A dark, see-through pane is to close the opening in a helicopter's painted ABS nose and keep dust off the batteries behind it. From the nose's tip, at 82, 132, 182 and 242 mm back, the nose is 104, 124, 136 and 138 mm wide, and its crown stands 71, 99, 123 and 146 mm above the tip's widest line. The opening runs over the crown from about 70 to 272 mm back; its two lower edges are straight and rise from 31 mm up, at 84 mm back, to 87 mm up, at 256 mm back. The pane lies on the nose's outer skin and carries only the airflow, in dry weather. Sixty sets a year.

The nose curves both ways, so a flat sheet can't be bent to fit. At 60 a year a vacuum-formed pane needs only a simple mould. Smoked PETG forms easily, and the router trims it without cracks.

The pane follows the nose's skin at 0.2 mm, which is the room for adhesive, and is 0.9 mm thick, since it carries no load. It laps over the opening all round: about 8 mm along the lower edges and more at front and rear. That lap is the bond, so no screw pierces the pane.

Its lower edge lies in one plane, tilted 18 degrees like the opening's. All of it stands above the nose's widest line, so the sides close in toward the crown and the pane lifts off its mould. A sharp corner would start to peel. The 14 mm at the rear rounds only the edge's turn toward the crown, and alone would leave four corners sharp, where the lower edge meets the front and rear edges. These are rounded to 14 mm too, as seen from the side, and run into those edges with only a slight bend; the lap there stays at about 8 mm or more.

CAD program (build123d, mm):

```python
"""Windscreen. A smoked pane, bonded over the opening; its lower edge lies on z = 0.

The origin lies 75 mm behind the nose's tip and 20 mm above the tip's widest line; y runs aft, rising at 18 degrees.
POD_ROWS and SCREEN_AT are in the helicopter's own frame, where the tip's widest line lies at y = -422, z = 498.
"""

import math
from bisect import bisect
from itertools import accumulate
from build123d import *

X = Vector(1, 0, 0)
Y = Vector(0, 1, 0)
SIDES = (1, -1)
SCREEN_T = 0.9
BOND_LINE = 0.2
FORM_DRAFT = 0.05
FORM_SKIRT = 6
POD_ROWS = [(-422, 10, 493, 506, 2.2, 1.8, 498), (-415, 21, 489, 517, 2.3, 1.7, 498), (-400, 32, 483, 531, 2.4, 1.6, 499), (-378, 41, 476, 546, 2.5, 1.6, 500), (-340, 52, 464, 569, 2.5, 1.7, 502),
            (-290, 62, 448, 597, 2.6, 2, 507), (-240, 68, 438, 621, 2.7, 2.3, 514), (-180, 69, 432, 644, 3, 2.5, 524), (-110, 66, 432, 661, 3.6, 2.5, 535), (-40, 63, 432, 669, 4.6, 2.5, 540),
            (20, 63, 432, 669, 5, 2.5, 540), (80, 63, 432, 669, 5, 2.5, 540)]
SCREEN_AT = Pos(0, -347, 518) * Rot(X=18)
SCREEN_PLAN = [(-80, 6), (0, -10, 150), (80, 6), (80, 180), (58, 236, 14), (0, 244, 120), (-58, 236, 14), (-80, 180)]
SCREEN_SIDE = [(3, 0, 14), (209, 0, 14), (279, 100), (-32, 100)]  # y, z: the lower edge and its rounded corners; above them it stands clear of the pane


def outline(points, radius=0, mode=Mode.ADD):
    """A polygon with rounded corners in the open sketch; a third number is that corner's own radius."""
    face = Face(Wire.make_polygon([p[:2] for p in points]))
    for p in points:
        if r := p[2] if len(p) > 2 else radius:
            face = face.fillet_2d(r, [face.vertices().sort_by_distance(p[:2])[0]])
    add(face if face.normal_at().Z > 0 else -face, mode=mode)


def quarter(half, mid, to, power, count=12):
    """Points at even steps round a quarter superellipse, each with its heading: from the widest line, drafted to the seam, and on past it as a skirt."""
    rise = to - mid
    draft = math.copysign(FORM_DRAFT, rise)
    at = lambda x, share: Vector(x, 0, mid + (rise - draft * half) * share + draft * (half - x))
    fine = [*(at(half * math.cos(t) ** (2 / power), math.sin(t) ** (2 / power)) for t in (k * math.pi / 400 for k in range(200))), at(0, 1), at(-FORM_SKIRT, 1)]
    steps = [b - a for a, b in zip(fine, fine[1:])]
    run = [0, *accumulate(s.length for s in steps)]
    marks = [(min(bisect(run, s := run[-1] * k / count), len(steps)) - 1, s) for k in range(1, count + 1)]
    lean = max(2.1 - power, 0.03) * half / abs(rise) * 0.6
    return [(fine[0], Vector(-lean, 0, math.copysign(1, rise)).normalized()), *((fine[i] + steps[i].normalized() * (s - run[i]), steps[i].normalized()) for i, s in marks)]


def evenly(rows, count=22):
    """Rows at even steps, on curves through the given ones that never overshoot them."""
    steps = [math.hypot(b[0] - a[0], max(abs(v - u) for u, v in zip(a[1:4], b[1:4]))) for a, b in zip(rows, rows[1:])]
    rates = [[(v - u) / h for u, v in zip(a, b)] for a, b, h in zip(rows, rows[1:], steps)]
    slopes = [rates[0], *([2 * p * q / (p + q) if p * q > 0 else 0 for p, q in zip(a, b)] for a, b in zip(rates, rates[1:])), rates[-1]]
    for i in range(count):
        s, k = i * sum(steps) / (count - 1), 0
        while k < len(steps) - 1 and s > steps[k]:
            s, k = s - steps[k], k + 1
        t, h = s / steps[k], steps[k]
        yield [(1 + 2 * t) * (1 - t) ** 2 * a + t * (1 - t) ** 2 * h * p + t * t * (3 - 2 * t) * b + t * t * (t - 1) * h * q for a, b, p, q in zip(rows[k], rows[k + 1], slopes[k], slopes[k + 1])]


def pod(rows, wall, count):
    """A smooth left half through rows, a wall's thickness inside them; both ends are drafted."""
    rows, sections = list(evenly(rows, count)), []
    skin = [{1: quarter(half, mid, high, above), -1: quarter(half, mid, low, below)} for _, half, low, high, above, below, mid in rows]
    for k, (y, *_) in enumerate(rows):
        before, after, end, skew, edges = max(k - 1, 0), min(k + 1, count - 1), (k == 0) - (k == count - 1), FORM_DRAFT * (1 - 2 * k / (count - 1)), []
        for s in SIDES:
            points = []
            for j, (point, heading) in enumerate(skin[k][s]):
                out = Y.cross(heading) * s if j else X
                slope = out.dot(skin[after][s][j][0] - skin[before][s][j][0]) / (rows[after][0] - rows[before][0])
                point -= out * wall * (math.hypot(1, slope) - end * slope)
                points.append(point + Y * (y + end * wall + skew * point.X))
            ways = [(heading + Y * skew * heading.X) * (points[2] - points[1]).length for _, heading in (skin[k][s][0], skin[k][s][-1])]
            edges.append(Edge.make_spline(points, ways, parameters=list(range(len(points))), scale=False))
        sections.append(Wire([*edges, Edge.make_line(edges[0] @ 1, edges[1] @ 1)]))
    return Solid.make_loft(sections)


def sketched(points):
    with BuildSketch() as s:
        outline(points)
    return s.sketch


def screen_body(wall):
    """Both halves of the nose, in the windscreen's frame."""
    with BuildPart() as p:
        add(pod(POD_ROWS, wall, 30))
        split(bisect_by=Plane.YZ)
        mirror(about=Plane.YZ)
    return SCREEN_AT.inverse() * p.part


with BuildPart() as p:
    add(screen_body(-BOND_LINE - SCREEN_T))
    add(screen_body(-BOND_LINE), mode=Mode.SUBTRACT)
    extrude(Pos(0, 0, -1) * sketched(SCREEN_PLAN), amount=101, mode=Mode.INTERSECT)  # 1 mm too low, for the side outline to cut
    extrude(Plane.YZ.offset(-100) * sketched(SCREEN_SIDE), amount=200, mode=Mode.INTERSECT)

result = p.part
```
